- Two of these hold a small motor crosswise under a toy car's roof and keep its pinion in mesh.
- Datum: the motor's axis.
- Motor: steel can 20.1 mm across, with level flats 15.1 mm apart. Its pinion, 12.6 mm across, is already fitted and must pass through.
- Roof: underside 58.5 mm above, 3 mm thick. Each hanger gets two slots, 10 mm long and 3.2 mm wide (2.92 mm between two small nibs), 18 mm between their middles and centred over the motor.
- Driven axle: 2 mm thick, 20.15 mm behind. Floor: 17.5 mm below.
- The gears tolerate 0.3 mm of centre error; expect up to 0.5 mm.
- Load on the pair: 17 g of motor, 1.1 mN m of torque, 0.2 N at the teeth.
- Children assemble it by hand, without glue or screws. Dry use.
- 10,000 a year.

The forces are tiny; position is what matters. The tooth force acts vertically and along the car. Both directions lie in the hanger's plane, where a strip of 3 mm MDF 32 mm wide is stiff. It is laser-cut.

The window is 15.02 mm high and squeezes the can's flats by 0.08 mm, which holds the motor and takes its torque. Lengthwise it is 20.5 mm, so the can slides 0.2 mm each way. With the 0.3 mm that the gears tolerate, that covers the expected 0.5 mm. The window is closed all round, so the pinion can't leave the gear, and the pinion passes through it at assembly.

Two tabs 10.08 mm long grip the roof's slots by their ends. The strip stops 5.5 mm above the floor and about 3 mm short of the axle. Nothing ties it to that axle, so the mesh depends on the roof's fit.

CAD program (build123d, mm):

```python
"""Motor hanger. Its origin lies on the motor's axis."""

from build123d import *

BOARD = 3
GRIP = 0.08  # a tab is this much longer than its notch or slot
WHEEL_D = 35
AXLE_Z = WHEEL_D / 2
LEAD_IN = 0.3
EAVES_Z = 76
MOTOR_D = 20.1
MOTOR_FLATS = 15.1
HANGER_W, HANGER_Z0 = 32, 5.5
HANGER_TAB, HANGER_TAB_PITCH = 10, 18
MESH_SET = 0.2  # the can slides this far each way on its flats to set the mesh: with the teeth's own 0.3 that takes up 0.5

with BuildPart() as hanger:
    with BuildSketch() as outline:
        with Locations((0, (HANGER_Z0 + EAVES_Z) / 2 - AXLE_Z)):
            Rectangle(HANGER_W, EAVES_Z - HANGER_Z0)
        with Locations((0, EAVES_Z - AXLE_Z)), GridLocations(HANGER_TAB_PITCH, 0, 2, 1):
            Rectangle(HANGER_TAB + GRIP, 2 * BOARD)
        chamfer(outline.vertices().group_by(Axis.Y)[-1], LEAD_IN)
        # Grips a size 130 can by its flats; closed in, so that the pinion cannot leave the gear
        Rectangle(MOTOR_D + 2 * MESH_SET, MOTOR_FLATS - GRIP, mode=Mode.SUBTRACT)
    extrude(amount=BOARD)

result = hanger.part
```
